- Foot of a fuse tube: it carries 100 A, hangs the tube on a toggle and lets exhaust gas out below.
- Datum: centre of its lower face; x forward, z up the tube.
- Tube: 30 mm outside, 17.5 mm bore, bonded, with a 3 mm cross pin at x = -15, z = 22.
- Toggle: arms 32 mm apart; 8 mm rivet at (-27, 36), with a spring 17.4 mm long on it. A 9 mm rung ties the arms at (-40, 27): as the tube folds, it rises 30 degrees round the rivet and needs a stop there; the other way it needs room while the buffer gives 6 mm.
- Contact jaw behind: grips 8 mm thick metal; its parallel throat runs from x = -55 to -36, z = -8 to 11, tilted 2.5 degrees.
- Latch: 11 mm slot whose edge needs a catch at (-28, -18). It closes from below and needs a stop at (-37, -21).
- Rubber buffer, 28 mm wide and 12 mm high, meets it at (-42, -15) with 2.6 kN when a fall ends.
- In front: the link's 6.5 mm copper tail is clamped by an M6 stud and nut.
- Outdoors, hot gas; 3,000 a year.

The part has to conduct, hinge, latch and stop the fall, all at fixed places round one tube. A single investment casting in brass does it, and only the fits are machined.

The body is 37 mm across and 33 mm high. Its socket is 30.2 mm wide, for a 0.1 mm bond gap, and leaves a 3.4 mm wall. A 3 mm lip carries the tube's end, and its 20 mm mouth leaves the 17.5 mm bore open for the gas.

The blade is 8 mm thick and 14 mm high, so 112 mm² carry 0.9 A/mm². Its tip is thinned to enter the jaw.

The lug is 31.2 mm wide, with an 18.4 mm slot for the spring. Below it an 8 mm web forms the catch, sloped so that it helps the latch let go. The heel widens to 28 mm, to meet the whole buffer.

The tail lies round the stud in a cup, 19.6 mm wide and 4.5 mm deep, which keeps its strands under the washer. The contact faces are silvered.

CAD program (build123d, mm):

```python
"""Lower ferrule."""

from math import asin, cos, degrees, radians, sin, tan
from build123d import *

BAND_Z = 324
REACH = 103
BLADE_T = 8
SPRING_T = 1.2
JAW_TOP = 21
BAR_END = 14
LOWER_BOLT_Z = -69
LOWER_BLADE, LOWER_BLADE_H = ((54, 1.5), (58, BLADE_T / 2), (90, BLADE_T / 2)), 14  # wipes 12 along the throat
HINGE_T = 4
JOURNAL = (43, -33)
KNEE = (43, 78)
LUG_HALF = 15.6
FOLD = 30
KNEE_D = 8
KNEE_R = 9
OVERTRAVEL = 0.3
KNEE_RUNG_R = 4.5
KNEE_RUNG = 16
KNEE_RUNG_ANGLE = 213
BUFFER = (8, 27.5)
BUFFER_L = 18
BUFFER_W = 28
BUFFER_H = 12
BUFFER_GIVE = 9
FLIP_T = 2
FLIP_Z = 13
FLIP_TILT = 12
LATCH_X = 44
LATCH_SLOPE = 8
KICK_LEG = 14
KICK_SLOT = 18.4
LEAN, LUG, LIP, MOUTH_D = 2.5, (-27, 36), 3, 20
TUBE_D = 30
BOND = 0.1
FERRULE_D = 37
LOWER_H = 33
UPPER_H = 50
BEAD_D = 39
BEAD_H = 3
PIN_D = 3
LOWER_PIN_Z = 22
TAIL_SCREW_D = 6
TAIL_SCREW_Z = 15
TAIL_BOSS_D = 24
TAIL_BOSS_X = 27.5
CUP_D, CUP_X, CUP_GATE = 19.6, 23, 10  # the cup keeps the tail's strands under the washer
MID = Pos(0, 0, BAND_Z - LOWER_BOLT_Z + BAR_END)
LOW = MID * Pos(REACH, 0, -BAND_Z)
PIVOT = LOW * Pos(JOURNAL[0], 0, JOURNAL[1])
FLIPPER = PIVOT * Rot(0, -FLIP_TILT, 0)
KNUCKLE = PIVOT * Pos(KNEE[0], 0, KNEE[1])
TUBE = KNUCKLE * Rot(0, LEAN, 0) * Pos(-LUG[0], 0, -LUG[1])
UP = (Align.CENTER, Align.CENTER, Align.MIN)


def polar(start, length, angle):
    return start[0] + length * cos(radians(angle)), start[1] + length * sin(radians(angle))


def seen_from(frame, other, x, z):
    """The point x, z of another frame, in this one."""
    point = (frame.inverse() * other * Pos(x, 0, z)).position
    return point.X, point.Z


def make_round(d, length, bore=0, edge=0):
    """A rod, pin, tube, disc or washer that stands on z = 0."""
    with BuildPart() as part:
        Cylinder(d / 2, length, align=UP)
        if edge:
            chamfer(part.edges().filter_by(GeomType.CIRCLE), edge)
        if bore:
            Hole(bore / 2)
    return part.part


def spring_slot():
    """The room for the drop-out spring between the ears of the lug."""
    with BuildPart() as part:
        with Locations((-FERRULE_D / 2, 0, LUG[1] - KICK_LEG - 1)):
            Box(TUBE_D, KICK_SLOT, UPPER_H, align=(Align.MAX, Align.CENTER, Align.MIN))
        with Locations((0, 0, LOWER_H)):
            Box(2 * TUBE_D, KICK_SLOT, UPPER_H, align=UP)
    return part.part


def lower_ferrule_body():
    rung, clear = KNEE_RUNG_ANGLE + LEAN, degrees(asin(KNEE_RUNG_R / KNEE_RUNG))
    straight, folded = rung + clear + BUFFER_GIVE, rung - FOLD - clear
    top, face, slope = FLIP_Z + FLIP_T, LATCH_X - 0.1, tan(radians(LATCH_SLOPE))
    catch = [seen_from(PIVOT, FLIPPER, face + x, top + z)
             for x, z in [(-13, 0), (-7, 0), (-6, -5.5), (-1.5, -5.5), (-3.5 * slope, -3.5), (6 * slope, 6)]]
    back = BUFFER[0] + BUFFER_L + (KNEE[1] - BUFFER[1]) * radians(OVERTRAVEL)
    heel = [(back, BUFFER[1] + BUFFER_H / 2), (back, BUFFER[1] - BUFFER_H / 2), *catch[:2]]
    beside = Plane(TUBE.inverse() * PIVOT * Plane.XZ.location)
    with BuildPart() as part:
        add(make_round(FERRULE_D, LOWER_H, MOUTH_D))
        fillet(part.edges().group_by(Axis.Z)[0], 2)  # the tail is drawn round these edges
        with Locations((0, 0, LOWER_H - BEAD_H)):
            add(make_round(BEAD_D, BEAD_H, MOUTH_D, 0.7))
        with BuildSketch(beside):  # the catch for the latch slopes toward release
            Polygon((54, 42), (54, 61), (40, 61), (39, 50), (back, 45), heel[1], *catch, (52, 35), align=None)
        extrude(amount=BLADE_T / 2, both=True)
        with BuildSketch(beside):  # the heel meets the buffer behind it and the latch under it
            Polygon(*heel, (heel[-1][0] + 3, heel[0][1]), align=None)
        extrude(amount=BUFFER_W / 2, both=True)
        with BuildSketch(Plane(TUBE.inverse() * LOW * Pos(HINGE_T + SPRING_T, 0, JAW_TOP))):  # contact blade
            Polygon(*[(x, -y) for x, y in LOWER_BLADE], *reversed(LOWER_BLADE), align=None)
        extrude(amount=-LOWER_BLADE_H)
        with BuildSketch(Plane.XZ):  # the toggle's rung plays between two faces of the lug
            Polygon((-6, 16), (-6, LOWER_H), (-18, LOWER_H), polar(LUG, KNEE_R, 70), polar(LUG, KNEE_RUNG, folded - 35),
                    polar(LUG, KNEE_RUNG + 2, folded), LUG, polar(LUG, KNEE_RUNG + 3, straight), (-34, 16), align=None)
            with Locations(LUG):
                Circle(KNEE_R)
        extrude(amount=LUG_HALF, both=True)
        add(spring_slot(), mode=Mode.SUBTRACT)
        with BuildSketch(Plane.YZ.offset(TAIL_BOSS_X)):
            with Locations((0, TAIL_SCREW_Z)):
                Circle(TAIL_BOSS_D / 2)
        extrude(amount=-TUBE_D / 2)
    return part.part


with BuildPart() as part:
    add(lower_ferrule_body())
    with Locations(Pos(0, 0, TAIL_SCREW_Z) * Rot(0, 90, 0)):
        Cylinder(TAIL_SCREW_D / 2, TAIL_BOSS_X, align=UP, mode=Mode.SUBTRACT)
    with BuildSketch(Plane.YZ.offset(CUP_X)):
        with Locations((0, TAIL_SCREW_Z)):
            Circle(CUP_D / 2)
            Rectangle(CUP_GATE, TAIL_BOSS_D, align=(Align.CENTER, Align.MAX))
    extrude(amount=TAIL_BOSS_X - CUP_X, mode=Mode.SUBTRACT)
    with Locations((0, 0, LIP)):
        Cylinder(TUBE_D / 2 + BOND, UPPER_H, align=UP, mode=Mode.SUBTRACT)
    with Locations(Plane.XZ):
        with Locations(LUG):
            Hole(KNEE_D / 2)
        with Locations((-TUBE_D / 2, LOWER_PIN_Z)):
            Hole(PIN_D / 2)

result = part.part
```
